- Faceplate for the controls on the sloping plastic nose of a field robot.
- It lies on a flat area of the skin, about 425 mm wide and 120 mm high. The skin is 2.85 mm thick and is drilled to match the plate.
- Controls, each clamped through plate and skin by its own nut:
  - emergency stop, 22 mm fixing, 40 mm head, released by a twist
  - key switch, 22 mm fixing, 29 mm head
  - reset button, 12 mm fixing, 15 mm head
  - three lamps, 12 mm fixing, 16 mm heads
- Nuts behind are 27 mm across flats for the 22 mm fixings and 17 mm for the others.
- Struck by hand; rain and sun. 20 a year.

The controls' own nuts hold the plate, so it needs no screws, only the right holes. It is cut flat by laser from 1.5 mm 5052-H32, then tumbled and anodised. The thin sheet gives the heads a hard, flat seat on the plastic and adds little to the grip. Laid dry, it would not seal against the skin: rain could creep under it and through the skin's holes to the contacts. So it is bedded in neutral silicone, with a bead round each hole, and the nuts are drawn up while the silicone is wet. To come off again, the plate has to be cut free with a thin blade.

The outline is a slot shape, 156 x 58 mm, without a corner to catch a sleeve. The stop sits at the left end, 45 mm from the middle, where a hand finds it without looking. The key switch is 50 mm from it. Two lamps stand one above the other to the right of the key, and the reset button has the right end to itself.

The third lamp is tucked below, between stop and key. Its nut clears the stop's nut by 4 mm and the key switch's by 2.4 mm. In front, only 1.5 mm separates it from the stop's head, so a hand on the stop covers it for a moment, but can't set anything off. The reset would fit the same hole, 2 mm from the stop's head, but there a finger that twists the stop free would lie over it and could press it in the same move. At the right end it is 104 mm from the stop. The harness's designer is asked to bring the reset's lead to the right end, and the third lamp's to the hole between stop and key. The holes are 22.3 and 12.2 mm.

The model, in build123d:

```python
"""Control panel."""

from build123d import *

PANEL_W = 156
PANEL_H = 58
PANEL_T = 1.5  # bedded on the skin in neutral silicone, with a bead round each hole
STOP_X, KEY_X, RESET_AT, BUTTONS = -45, 5, (59, 0), ((36, 13), (36, -13), (-19, -14))  # the reset is out of reach of a hand that twists the stop free
PANEL_HOLES = [(STOP_X, 0, 22.3), (KEY_X, 0, 22.3)] + [(x, y, 12.2) for x, y in (RESET_AT, *BUTTONS)]  # IEC 60947 22 mm fixing holes

with BuildPart() as panel:
    with BuildSketch():
        SlotOverall(PANEL_W, PANEL_H)
        for x, y, d in PANEL_HOLES:
            with Locations((x, y)):
                Circle(d / 2, mode=Mode.SUBTRACT)
    extrude(amount=PANEL_T)

result = panel.part
```
